This is the middle body section of a 60 mm servo motor; it holds the stator and carries its heat away. We need 20,000 a year. Sizes are from its front face and the motor's axis.

- Length between the end brackets: 75 mm.
- Stator ring: 55.09 mm across, 54.6 long, front end at 9 mm, fitted from the rear. It must stay tight at 100 °C under 3.82 N m.
- Bracket spigots: 53.96 mm across in front, 54.96 at the rear, each 3.5 long with an O-ring.
- Four M3 tie screws run right through, at x 15.5, y 26 and each quarter turn from there.
- Outside: within 60 mm square. M5 screw heads, 8.5 mm across, pass along the corners at x and y 24.75.
- Four 1.4 mm wires in an insulating sleeve enter through the top, 70 mm from the front.

Apart from the bores and the wire window, the section is the same over its whole length, so I extrude it in 6063-T6 and saw it. The 3.4 mm tie-screw holes come with the profile, which saves drilling 75 mm deep. Four more of the same size run through the mirrored positions.

Each corner is recessed to a 59 mm circle, which leaves a 2 mm wall there and at least 1 mm beside the M5 heads. Between the tie-screw holes and the stator's bore the wall is about 1.1 mm.

The stator's bore is 55 mm. Its 0.09 mm of interference loses about 0.05 at 100 °C, since aluminium grows more than steel, and the rest still grips. Cold, the thin wall is stretched to about 113 MPa (0.09 / 55 x 69,000), which 6063-T6 stands. At 9 mm the bore steps down to 54; this shoulder stops the stack and the smaller bore takes the front spigot. Both mouths have 0.5 mm lead-ins for the O-rings.

The wire window is a 10 x 4 mm slot with round ends, milled through the top wall only.

The part in build123d (millimetres):

```python
"""Frame, drawn from its front face; the sizes ending in _Z count from the motor's mounting face, 12 mm further forward."""

from build123d import *

SIDE = 60
FLAT = 39  # each side between its corner recesses
WAIST_D = 59  # floor of the corner recesses
EDGE_R = 1.5
FRAME_Z = 12
BRACKET_Z = 87
FRAME_L = BRACKET_Z - FRAME_Z
LEAD_IN = 0.5
SPIGOT_D = 54
SHOULDER_X, SHOULDER_Y = 15.5, 26
M3_CLEAR = 3.4
STATOR_D = 55
STACK_Z = 21
WINDOW_Z, WINDOW_L, WINDOW_W = 82, 4, 10  # wire window in the frame
ON_TOP = Plane((0, 0, 0), x_dir=(0, 0, 1), z_dir=(0, 1, 0))  # x to the rear, z up


def pinwheel(x, y):
    return [(x, y), (-y, x), (-x, -y), (y, -x)]


TIE_HOLES = pinwheel(SHOULDER_X, SHOULDER_Y)  # tie screws
HOUSING_HOLES = pinwheel(-SHOULDER_X, SHOULDER_Y)


def section(profile):
    """Half a section through the axis, to be revolved."""
    with BuildSketch(Plane.XZ) as half:
        Polygon(*[(p[0] / 2, p[1]) for p in profile], align=None)
        for d, z, radius in (p for p in profile if len(p) == 3):
            fillet(half.vertices().sort_by_distance((d / 2, z, 0))[0], radius)
    return half.sketch


def body_outline(z):
    """The square with recessed corners."""
    with BuildSketch(Plane.XY.offset(z)) as outline:
        Rectangle(SIDE, FLAT)
        Rectangle(FLAT, SIDE)
        Circle(WAIST_D / 2)
        fillet(outline.vertices(), EDGE_R)
    return outline.sketch


def mouth(bore, face, way, edge=LEAD_IN):
    """The lead-in of a bore that starts at that face."""
    return [(bore + 2 * edge, face), (bore, face + way * edge)]


FRAME_BORE = [*mouth(STATOR_D, FRAME_L, -1), (STATOR_D, STACK_Z - FRAME_Z), (SPIGOT_D, STACK_Z - FRAME_Z), *mouth(SPIGOT_D, 0, 1)[::-1]]

with BuildPart() as frame:
    extrude(body_outline(0), FRAME_L)
    revolve(section([(0, FRAME_L), *FRAME_BORE, (0, 0)]), mode=Mode.SUBTRACT)
    with Locations(*TIE_HOLES, *HOUSING_HOLES):
        Hole(M3_CLEAR / 2)
    with BuildSketch(ON_TOP):
        with Locations((WINDOW_Z - FRAME_Z, 0)):
            SlotOverall(WINDOW_W, WINDOW_L, rotation=90)
    extrude(amount=SIDE / 2, mode=Mode.SUBTRACT)

result = frame.part
```
